Built into the nose of a band tensioning tool, this part cuts the band's tail off when a lever turns it 70° forward. It runs in a 14.5 mm bore; along that axis, from the tool's centre plane, band 25.4 x 0.76 mm lies between -14.4 and 11 mm, level with the axis, and comes in by a slot 2 mm high in front and leaves by one 4 mm high behind. The lever, an 8 mm rod at 34 mm, stands 62° above the rearward direction at rest and must be locked in; the bore runs from -22 to 48 mm, and its far end is free for a tool. The hand may jerk the lever with 300 N at 135 mm, the taut band must not touch the blade at rest, it works outdoors, and 5,000 are made a year.

The bore's front edge can be one half of the shear, so the bar only has to bring the other half down past it. I turn and grind it to 14.44 mm, a clearance of 0.06 mm, and mill away everything under the blade. What is left at rest stands at least 2.2 mm above the axis, over the 4 mm slot and clear of the band. Its round back bears on the bore, which takes the cutting force.

The edge is raked by 4°, so it starts at the band's inner edge and works outward. If the band's shear strength is 550 MPa, the force is then about 0.76² x 550 / (2 tan 4°) = 2.3 kN, or 16 Nm at the bar's radius. A 1 mm radius eases the blade's root.

16MnCr5 lets me case-harden the blade and leave the rest soft. The lever goes through an 8.1 mm cross hole, and an M8 thread in the far end takes a set screw that locks it. Turning, milling and tapping come before hardening, and grinding after it.

The model, in OpenSCAD:

```openscad
// Cutter bar.

$fn = 96;

BARREL_Y = 48;
BAND_Y = 11;  // floor of the nose's slit, for band 25.4 wide
EXIT_H = 4;
LEVER_Y = 34;
BAR_D = 14.44;
BAR_Y0 = -19;
BAR_Y1 = BARREL_Y;
BAR_CHAMFER = 0.4;
ROD_HOLE = 8.1;
BLADE_Z = EXIT_H / 2 + 0.2;  // the heel stands above the exit's roof, clear of the taut band
BLADE_OFF = 2.9;
BLADE_SLOPE = 22;
BLADE_RAKE = 4;  // the raked edge shears the band a little at a time
BLADE_ROOT_R = 1;
LEVER_RISE = 62;
SET_D = 8;
SET_DRILL = 6.8;
SET_TAPPED = 14;
SET_DRILLED = 16;
eps = 0.01;

// The X-Z plane at y; its normal points to -Y, toward the blade's end.
module side(y) {
    translate([0, y, 0]) rotate([90, 0, 0]) children();
}

// The blade's raked face: its origin is where the root's radius begins, its Y runs toward the bar's shank and its normal faces the band.
module blade_face() {
    rotate([0, 180 + BLADE_SLOPE, 0])
        translate([0, BAR_Y0, -BLADE_OFF])
            rotate([BLADE_RAKE, 0, 0])
                translate([0, BAND_Y - BAR_Y0, 0])
                    children();
}

module relief() {
    translate([0, BLADE_ROOT_R - BAR_Y1, 0])
        rotate([90, 0, 90])
            linear_extrude(2 * BAR_D, center = true)
                offset(r = BLADE_ROOT_R) offset(delta = -BLADE_ROOT_R)
                    square([BAR_Y1, BAR_D]);
}

module lever_hole() {
    translate([0, LEVER_Y, 0])
        rotate([0, 90 - LEVER_RISE, 0])
            cylinder(d = ROD_HOLE, h = 2 * BAR_D, center = true);
}

module chamfered_rod(d, h, c) {
    rotate_extrude()
        polygon([
            [0, 0], [d / 2 - c, 0], [d / 2, c],
            [d / 2, h - c], [d / 2 - c, h], [0, h]
        ]);
}

module bar() {
    difference() {
        side(BAR_Y1) chamfered_rod(BAR_D, BAR_Y1 - BAR_Y0, BAR_CHAMFER);
        translate([0, BAND_Y, BLADE_Z - BAR_D]) relief();
        blade_face() relief();
        lever_hole();
        side(BAR_Y1) translate([0, 0, -eps]) cylinder(d = SET_D, h = SET_TAPPED + eps);
        side(BAR_Y1) translate([0, 0, -eps]) cylinder(d = SET_DRILL, h = SET_DRILLED + eps);
    }
}

bar();
```
